- An upright that carries one end of a tipping tray's hinge and the gearbox whose crank lifts the tray.
- Datum: robot's middle, x toward the hinge, heights from the floor.
- Hinge at x 181, height 205: flanged bush, 17 outside, 12 long.
- Gearbox at x 85, height 128, on the outer face: pilot 60 x 3, four M6 on a 70 circle. A 34 mm crank hub turns inside the post, and the crank passes close to the inner face.
- Two spacers meet the inner face at (44, 89) and (185, 177): spigots 10 x 3, M6.
- Base top at height 65, screwed from below.
- A cable clip with one M4 screw, on the edge facing the middle, at height 121.
- Loads: up to 2 kN at the hinge, 1.1 kN and 96 N m at the gearbox, which hangs out 205 with its motor, 3.6 kg.
- Room: side wall at x 141 up to height 125; shell at x 199; deck at height 225, and from x 169 outward the shell's ledge under it, at height 223.
- 300 a year.

Hinge and gearbox must keep their distance and stay parallel, so one plate holds both. It is 12 mm 6061, laser-cut. The bush and gearbox seats are then cut in one set-up, so their spacing doesn't depend on re-clamping.

The thickness suits the bush and lets M6 threads run into the foot's edge with 3 mm of metal on each side. Three screws at x 44, 90 and 122 spread the gearbox's torque over the base, and a 4 mm dowel at x 67 fixes the position.

The foot ends at x 132, inside the side wall. Above the wall the plate leans out to the hinge, where a 14 mm radius leaves 5.5 round the bush and stays under the deck.

A 37 hole passes the crank's hub. The gearbox screws go in from the inner face, in counterbores 6.5 deep, so the heads don't narrow the crank's gap. The spacers' spigots have their own seats there. A small triangular window sits beside the hinge, and the back edge is tapped M4 for the clip.

The model, in FreeCAD:

```python
"""Front post, lying on its inner face: x from the robot's middle, y the height from the floor, z outward to the gearbox, on the side of the robot's nose."""

import math
import FreeCAD as App
import Part
from FreeCAD import Vector

HINGE_X = 181
HINGE_Z = 205
CRANK_X, CRANK_Z = 85, 128
SLEEVE_D = 17
SLEEVE_T = 1
POST_T = 12
POST_BOSS = 14
POST_BACK, POST_CHIN = 34, 167  # POST_CHIN: height of the underside beyond the side wall
FRONT_FEET = (44, 90, 122)
POST_DOWEL = 67
PILLARS = [(44, 89), (185, 177)]
SPIGOT_D = 10
SPIGOT_H = 3
LOOM_Z, P_CLIP_SCREW = 107, 14  # the clip that keeps the nose's cables off the crank
GEARBOX_PILOT = 60
FLANGE_PCD = 70
BASE_Z = 60
BASE_T = 5
FLOOR_Z = BASE_Z + BASE_T
CLEAR = {3: 3.4, 4: 4.5, 5: 5.5, 6: 6.6, 8: 9}
DOWEL_D = 4
DOWEL_L = 10
PRESS = 0.02
COUNTERBORE_M6 = (11, 6.5)
UP, DOWN, LEFT, AFT = Vector(0, 0, 1), Vector(0, 0, -1), Vector(1, 0, 0), Vector(0, 1, 0)


def polar(r, angle, centre=(0, 0)):
    return centre[0] + r * math.cos(math.radians(angle)), centre[1] + r * math.sin(math.radians(angle))


FLANGE_HOLES = [polar(FLANGE_PCD / 2, angle, (CRANK_X, CRANK_Z)) for angle in range(45, 360, 90)]


def rounded(corners, radii):
    """A closed outline with a radius for each corner; 0 leaves it sharp."""
    points = [Vector(x, y, 0) for x, y in corners]
    arcs = []
    for i, (p, r) in enumerate(zip(points, radii)):
        if r == 0:
            arcs.append((p, p, p))
            continue
        a = (points[i - 1] - p).normalize()
        b = (points[(i + 1) % len(points)] - p).normalize()
        half = a.getAngle(b) / 2
        reach = r / math.tan(half)
        middle = (a + b).normalize() * (r / math.sin(half) - r)
        arcs.append((p + a * reach, p + middle, p + b * reach))
    edges = []
    for i, (start, middle, end) in enumerate(arcs):
        if radii[i]:
            edges.append(Part.Arc(start, middle, end).toShape())
        edges.append(Part.LineSegment(end, arcs[(i + 1) % len(arcs)][0]).toShape())
    return Part.Face(Part.Wire(edges))


POST_FRONT_X = HINGE_X + POST_BOSS
FRONT_POST = [(POST_BACK, FLOOR_Z), (132, FLOOR_Z), (132, 140), (150, POST_CHIN), (POST_FRONT_X, POST_CHIN), (POST_FRONT_X, HINGE_Z + POST_BOSS), (174, HINGE_Z + POST_BOSS),
              (52, 173), (POST_BACK, 143)]
POST_WINDOW = [(126, 174), (162, 179), (156, 197)]
LOOM_TAP, LOOM_DRILL = 9, 12
FOOT_TAP, FOOT_DRILL, DOWEL_DEPTH, PILOT_DEPTH, HUB_HOLE = 13.5, 16.5, DOWEL_L - BASE_T, 3.5, 37


def post(corners, window):
    """A post as seen from the nose; it is round about the hinge."""
    radii = [0 if z == FLOOR_Z else POST_BOSS if z > HINGE_Z else 8 for x, z in corners]
    plate = rounded(corners, radii).extrude(UP * POST_T)
    return plate.cut(rounded(window, [4] * len(window)).extrude(UP * POST_T))


def hole(x, y, z, into, radius, depth=POST_T):
    return Part.makeCylinder(radius, depth, Vector(x, y, z), into)


def make_front_post():
    holes = [
        hole(HINGE_X, HINGE_Z, 0, UP, SLEEVE_D / 2),
        Part.makeCone(SLEEVE_D / 2 + SLEEVE_T, SLEEVE_D / 2, SLEEVE_T, Vector(HINGE_X, HINGE_Z, 0)),
    ]
    for x, z in PILLARS:
        holes.append(hole(x, z, 0, UP, CLEAR[6] / 2))
        holes.append(hole(x, z, 0, UP, SPIGOT_D / 2, SPIGOT_H + 0.5))
    # the foot's holes lie midway through the plate's thickness
    for x in FRONT_FEET:
        holes.append(hole(x, FLOOR_Z, POST_T / 2, AFT, 6 / 2, FOOT_TAP))
        holes.append(hole(x, FLOOR_Z, POST_T / 2, AFT, 5 / 2, FOOT_DRILL))
    holes.append(hole(POST_DOWEL, FLOOR_Z, POST_T / 2, AFT, (DOWEL_D - PRESS) / 2, DOWEL_DEPTH + 1))
    holes.append(hole(CRANK_X, CRANK_Z, POST_T, DOWN, HUB_HOLE / 2))
    holes.append(hole(CRANK_X, CRANK_Z, POST_T, DOWN, GEARBOX_PILOT / 2, PILOT_DEPTH))  # the gearbox's pilot
    for x, z in FLANGE_HOLES:
        holes.append(hole(x, z, 0, UP, CLEAR[6] / 2))
        holes.append(hole(x, z, 0, UP, COUNTERBORE_M6[0] / 2, COUNTERBORE_M6[1]))
    holes.append(hole(POST_BACK, LOOM_Z + P_CLIP_SCREW, POST_T / 2, LEFT, 4 / 2, LOOM_TAP))
    holes.append(hole(POST_BACK, LOOM_Z + P_CLIP_SCREW, POST_T / 2, LEFT, 3.3 / 2, LOOM_DRILL))

    plate = post(FRONT_POST, POST_WINDOW)
    for tool in holes:
        plate = plate.cut(tool)
    return plate.removeSplitter()


result = make_front_post()
Part.show(result)
```
